The circuit board that steers a small drone needs a tray beneath it. Take the middle of the board's underside as datum, x right and y forward.

- Board: 46.5 x 62.5 mm, corner radius 4.5, with solder tails below.
- Four M2.5 screws come down through it at (±18.5, ±26.5) and reach 3.9 mm below the datum. They must hold through repeated opening.
- Two 2 mm pegs of the lid above also pass through, at (-14, 22.5) and (14.5, -20.5), and stand out 2 mm. They fix the position of lid, board and tray.
- The legs of a USB socket need space at the front edge, around x = 7.5, 10 mm wide and 2 mm deep.
- The tray rests on four soft pads, 12 mm square, at (±14, ±22). They need a flat face to stick to.
- The need is 200 a year.

Two hundred small trays with blind holes suit nylon powder printing: PA12 needs no mould or supports, and it insulates the board's solder side.

The tray follows the board's outline and is 5.5 mm high. A 1.5 mm floor and walls leave 4 mm for the solder tails. The underside stays flat for the pads, with only its rim chamfered.

Threads cut in nylon would wear with repeated opening, so each screw gets a brass heat-set insert, 4 mm long and made for a 3.5 mm hole: its knurls are wider than the hole and melt into the wall. It sits in a 7.5 mm boss that also supports the board. The seat is 4.6 mm deep, which takes the screw's 3.9 mm and leaves the floor closed.

The peg holes are 2.6 mm wide, 0.3 mm clear all round, and 3 mm deep, so the pegs never bottom before the board is clamped. A notch 10 mm wide and 2 mm deep in the front wall clears the USB socket's legs.

The model, in OpenSCAD:

```openscad
// Flight controller base. Origin: the middle of the tray's underside, 5.5 mm below the board's underside; z is up.

$fn = 96;

eps = 0.01;
LEAD_IN = 0.3;
PLAY = 0.3;  // each side, where printed pieces fit
M25_INSERT_D = 3.5;
M25_INSERT_L = 4;
FC_BOARD = [46.5, 62.5];
FC_BOARD_R = 4.5;
FC_LID = [45, 61];
FC_WALL = 1.5;
FC_SEAM = 5.5;
FC_CHAMFER = 0.8;
FC_HOLES = [18.5, 26.5];
FC_BOSS_D = 6.5;
FC_PEGS = [[-14, 22.5], [14.5, -20.5]];  // they locate lid, board and base, one way round only
FC_PEG_D = 2;
PORT_Y = FC_LID[1] / 2;
USB_PORT = [7.5, PORT_Y, 90];
USB_WINDOW = [9, 3.6];

function four(x, y) = [for (sx = [-1, 1], sy = [-1, 1]) [sx * x, sy * y]];

module socket_place(port, z = 0) {
    translate([port[0], port[1], z])
        rotate([0, 0, port[2]])
            children();
}

module rounded_rect(size, r) {
    offset(r = r)
        square([size[0] - 2 * r, size[1] - 2 * r], center = true);
}

// Outer block, chamfered around the underside
module fc_block() {
    hull()
        for (p = four(FC_BOARD[0] / 2 - FC_BOARD_R, FC_BOARD[1] / 2 - FC_BOARD_R))
            translate(p) {
                cylinder(h = FC_CHAMFER, r1 = FC_BOARD_R - FC_CHAMFER, r2 = FC_BOARD_R);
                translate([0, 0, FC_CHAMFER])
                    cylinder(h = FC_SEAM - FC_CHAMFER, r = FC_BOARD_R);
            }
}

// Inside of the tray, less the screw bosses and peg posts
module fc_pocket() {
    difference() {
        rounded_rect([FC_BOARD[0] - 2 * FC_WALL, FC_BOARD[1] - 2 * FC_WALL], 3);
        for (p = four(FC_HOLES[0], FC_HOLES[1]))
            translate(p) circle(r = FC_BOSS_D / 2 + 0.5);
        for (p = FC_PEGS)
            translate(p) circle(r = FC_PEG_D + 0.5);
    }
}

// Hole for a heat-set insert, down from z = 0, with a 45 degree lead-in
module insert_hole() {
    depth = M25_INSERT_L + 0.6;
    translate([0, 0, -depth])
        cylinder(h = depth + eps, d = M25_INSERT_D);
    translate([0, 0, -LEAD_IN])
        cylinder(h = LEAD_IN + eps, r1 = M25_INSERT_D / 2, r2 = M25_INSERT_D / 2 + LEAD_IN + eps);
}

module fc_base() {
    difference() {
        fc_block();

        translate([0, 0, FC_WALL])
            linear_extrude(height = FC_SEAM)
                fc_pocket();

        for (p = four(FC_HOLES[0], FC_HOLES[1]))
            translate([p[0], p[1], FC_SEAM])
                insert_hole();

        for (p = FC_PEGS)
            translate([p[0], p[1], FC_SEAM - 3])
                cylinder(h = 3 + eps, r = FC_PEG_D / 2 + PLAY);

        // room for the USB socket's legs
        socket_place(USB_PORT, FC_SEAM - 2)
            translate([-(2 * FC_WALL + 1) / 2, -(USB_WINDOW[0] + 1) / 2, 0])
                cube([2 * FC_WALL + 1, USB_WINDOW[0] + 1, 2 + eps]);
    }
}

fc_base();
```
